A bench station stands on four posts, each joining the floor of its base to the underside of its deck, 92 mm higher, so 1,200 are needed a year. At the top, each post goes on an M6 x 1 stud welded to the deck, 12 long, with a flange 7.5 across and 1 thick at its root and full thread from 2 down; at the bottom, a rubber foot's M8 stud comes 21.5 up through the base's floor and clamps it against the post. The station may weigh 32 kg empty, a limit that its estimated 28 kg comes near, and 37 kg with wax, which on an uneven bench can rest on two opposite posts at 181 N each, and wells and walls leave a space 36 across round each post.

Each post is a spacer with a thread in both ends. It is sawn from 17 mm hexagon bar, then faced, counterbored and tapped, so the bar supplies the outside shape.

The post has to be turned on to a fixed stud and tightened there before the base goes on. The hexagon gives a spanner its grip; a round bar would need flats milled on 1,200 pieces a year. Once the base is on, its walls shut the spanner out, but the foot tightens in the same direction as the post, so the post needn't be held. The post is tightened harder than the foot, so that it stays on its stud when the foot is undone.

Strength doesn't decide the material. At the lower counterbore, 10 across, 250 - 79 = 171 mm² is left, and 181 N / 171 mm² = 1.1 MPa. Aluminium 6061 saves about 0.44 kg over four steel posts, which helps to keep the station under its limit.

The upper counterbore, 8 across and 2 deep, clears the weld stud's flange, so the end face seats on the deck. The threaded holes are 14 and 24 deep, 2 and 2.5 more than the studs reach, so neither stud bottoms before the faces meet.

CAD program (OpenSCAD, mm):

```openscad
// Pillar.

$fn = 96;

T = 1.5;
FOOT_H = 20;
DECK_Z = 115;
UNDER_DECK = DECK_Z - T;
FLOOR_Z = FOOT_H + T;
PILLAR_HEX = 17;
PILLAR_L = UNDER_DECK - FLOOR_Z;
PILLAR_TAPS = [[8, 1.25, 24], [6, 1, 14]];  // thread, pitch and depth below and above

eps = 0.01;

// Counterbored hole, down from z = 0
module counter_bore_hole(r, bore_r, bore_depth, depth) {
    translate([0, 0, -depth])
        cylinder(r = r, h = depth + eps);
    translate([0, 0, -bore_depth])
        cylinder(r = bore_r, h = bore_depth + eps);
}

module pillar() {
    difference() {
        cylinder(r = PILLAR_HEX / 2 / cos(30), h = PILLAR_L, center = true, $fn = 6);
        for (i = [0, 1]) {
            d = PILLAR_TAPS[i][0];
            depth = PILLAR_TAPS[i][2];
            rotate([i == 0 ? 180 : 0, 0, 0])
                translate([0, 0, PILLAR_L / 2])
                    counter_bore_hole(d / 2, d / 2 + 1, 2, depth);
        }
    }
}

pillar();
```
